Each front wheel of a 52 kg cargo drone hangs on a leg that must also be its spring. Measure y outward from the centre line and z up from the floor.

- Top: bears against the flat underside of a beam at z 320, 50 wide, and is held by M5 screws from above at y 16 and 60. There is no room for nuts.
- Wheel: M5 axle at z 27. Its spacer seats on the leg's outer face at y 340, and the wheel's middle is at y 358.
- Touchdown: 14 J taken up at the wheel, with no lasting bend.
- The leg leaves the belly through a slot from y 130 to 164, 55 long.
- Outdoor use, wet grass and grit.
- 120 a year, the same part left and right.

A spring that stores 14 J without a damper or pivot needs a strong material and a long curve. I use 8 mm 7075-T6 plate, laser-cut as a tapered blank and rolled to a quarter circle of 245 mm radius. The arc starts at y 91, so the wheel's lever is 358 - 91 = 267 mm.

The leg is 49 mm wide at the top, which gives 523 mm³. It takes up 14 J at about 780 N and 37 mm of travel, with 780 x 267 / 523 = 400 MPa at the root. That is below the yield of 7075-T6, near 480, but well above that of 6061-T6. The bending moment falls toward the foot, so the leg tapers to 38 mm there.

The two top holes are tapped, because the screws come from above and nuts don't fit. The outer screw sits only 31 mm inside the start of the arc, where the leg bears on the beam, and the leg is too limber to pass much of the pull on to the inner one. So the outer screw sees up to about 780 x 267 / 31 = 6.7 kN, which is below the 8.2 kN proof load of an M5 screw of class 8.8; use no weaker class. The axle hole is 5.5 mm, and the leg is painted.

The part in CadQuery (millimetres):

```python
"""Front leg."""

import cadquery as cq

CLEAR = {2.5: 2.9, 3: 3.4, 4: 4.5, 5: 5.5}  # ISO 273 clearance holes
FRONT_GEAR = (405, 336, 49, 38, 54)
LEG_T, LEG_R, LEG_TOP, LEG_ROOT, LEG_BOLT_Y, LEG_TOE = 8, 245, 320, 6, (16, 60), 9

gear = FRONT_GEAR

_, foot, top_width, foot_width, wheel_d = gear
level, toe = LEG_TOP - LEG_T / 2, wheel_d / 2 - LEG_TOE

leg = (
    cq.Workplane("YZ")
    .moveTo(LEG_ROOT, LEG_TOP)
    .lineTo(foot - LEG_R, LEG_TOP)
    .tangentArcPoint((foot + LEG_T / 2, level - LEG_R), relative=False)
    .lineTo(foot + LEG_T / 2, toe)
    .lineTo(foot - LEG_T / 2, toe)
    .lineTo(foot - LEG_T / 2, level - LEG_R)
    .tangentArcPoint((foot - LEG_R, LEG_TOP - LEG_T), relative=False)
    .lineTo(LEG_ROOT, LEG_TOP - LEG_T)
    .close()
    .extrude(top_width, both=True)
)

half = [
    (foot_width / 2, toe),
    (foot_width / 2, level - LEG_R),
    (top_width / 2, LEG_TOP - LEG_T),
    (top_width / 2, LEG_TOP + 1),
]
outline = (
    cq.Workplane("XZ")
    .polyline(half + [(-x, z) for x, z in half[::-1]])
    .close()
    .extrude(-2 * foot)
)

leg_bolts = (
    cq.Workplane("XY", origin=(0, 0, LEG_TOP))
    .pushPoints([(0, y) for y in LEG_BOLT_Y])
    .circle(5 / 2)
    .extrude(-LEG_T)
)
axle = (
    cq.Workplane("XZ", origin=(0, foot - LEG_T, wheel_d / 2))
    .circle(CLEAR[5] / 2)
    .extrude(-2 * LEG_T)
)

result = leg.intersect(outline).cut(leg_bolts).cut(axle)
```
